A bolt holds an air piston on the end of its steel shank, and must also keep air from leaking through the joint. Take the seat under the bolt's head as datum.

Toward the shank there is a 1.4 mm aluminium web with a 4.3 mm hole, then the shank's M4 thread, 7.5 mm deep. On the other side the piston has a pocket 7 mm across and 3.7 mm deep. Nothing may stand out of the pocket, because the cylinder's cap is 0.6 mm away. The seal is a 5.5 × 1 mm O-ring in that pocket.

Air pulls on the joint with up to 264 N, reversing 120 times a minute, at 0.6 MPa. The joint must never open. Repair crews undo it from the pocket side with a hexagon key. Quantity: 3,000 a year.

A standard socket screw has no seal groove round its head, so this one is turned from 420 stainless, then hardened and tempered.

The head is 6.9 mm across and 3.7 mm high, flush with the piston. Its groove is 5.5 mm at the root, which leaves 0.75 mm for the 1 mm cord: a quarter of squeeze. A 3 mm hexagon socket, 2 mm deep, takes the key.

The bolt is 8 mm long under the head, so 6.6 mm reaches into the shank. A neck of 3 mm, 1.6 mm long, takes it through the web before the thread begins. Tightened to 1.4 N m it would pull about 1,750 N, more than six times the air's 264 N, but not for long. Over so short a grip, bolt and web give only about 4.5 µm for each 1,000 N, and the usual allowance for the settling of threads and seats is 7 µm. That takes about 1,550 N and leaves 200 N, so the joint could open. Tighten it to 2.5 N m instead: of about 3,100 N some 1,550 N then remains, nearly six times the air's pull, and the joint stays shut. Medium thread lock keeps the bolt from turning, and still lets the key undo it. The neck then carries 3,100 / 7.1 = 440 MPa, or about 610 MPa with the twist of tightening, so the steel is to be tempered to a yield strength of at least 800 MPa.

Left sharp, the corner between neck and head is where a hardened bolt cracks first, so it has a radius of 0.3 mm; at 3.6 mm across, it still clears the 4.3 mm hole.

CAD program (build123d, mm):

```python
"""Piston bolt."""

import math
from build123d import *

M4 = (4, 0.7)
DRILL_POINT = 140
EDGE = 0.3  # lead-in chamfers
PLAY = 0.05  # round the cap and the bolt's head
HEAD_SEAT_DEPTH = 3.7
BOLT_HEAD_D, BOLT_L, BOLT_TIP = 7, 8, 0.5
BOLT_HEAD_H = HEAD_SEAT_DEPTH  # flush with the piston
BOLT_GROOVE_D, BOLT_GROOVE_AT, BOLT_GROOVE_W = 5.5, 1, 1.4
BOLT_NECK_D, BOLT_NECK_L = 3, 1.6  # thread relief
BOLT_NECK_R = 0.3  # under the head, where a sharp corner would crack
SOCKET_AF, SOCKET_DEPTH, SOCKET_DRILL_DEPTH = 3, 2, 2.3  # for an ISO 2936 key


def point_length(d):
    return d / 2 / math.tan(math.radians(DRILL_POINT / 2))


head, groove_end, tip = BOLT_HEAD_D / 2 - PLAY, BOLT_GROOVE_AT + BOLT_GROOVE_W, BOLT_TIP
socket_floor = BOLT_HEAD_H - SOCKET_DRILL_DEPTH
with BuildPart() as bolt:
    with BuildSketch(Plane.XZ) as half:
        with BuildLine():
            Polyline(
                (0, -BOLT_L), (M4[0] / 2 - tip, -BOLT_L), (M4[0] / 2, tip - BOLT_L), (M4[0] / 2, -BOLT_NECK_L), (BOLT_NECK_D / 2, -BOLT_NECK_L), (BOLT_NECK_D / 2, 0),
                (head - EDGE, 0), (head, EDGE), (head, BOLT_GROOVE_AT), (BOLT_GROOVE_D / 2, BOLT_GROOVE_AT), (BOLT_GROOVE_D / 2, groove_end), (head, groove_end),
                (head, BOLT_HEAD_H - EDGE), (head - EDGE, BOLT_HEAD_H), (SOCKET_AF / 2, BOLT_HEAD_H), (SOCKET_AF / 2, socket_floor), (0, socket_floor - point_length(SOCKET_AF)), close=True)
        make_face()
        fillet([v for v in half.vertices() if math.hypot(v.X - BOLT_NECK_D / 2, v.Y) < 0.01], BOLT_NECK_R)
    revolve(axis=Axis.Z)
    with BuildSketch(Plane.XY.offset(BOLT_HEAD_H)):
        RegularPolygon(SOCKET_AF / 2, 6, major_radius=False)
    extrude(amount=-SOCKET_DEPTH, mode=Mode.SUBTRACT)

result = bolt.part
```
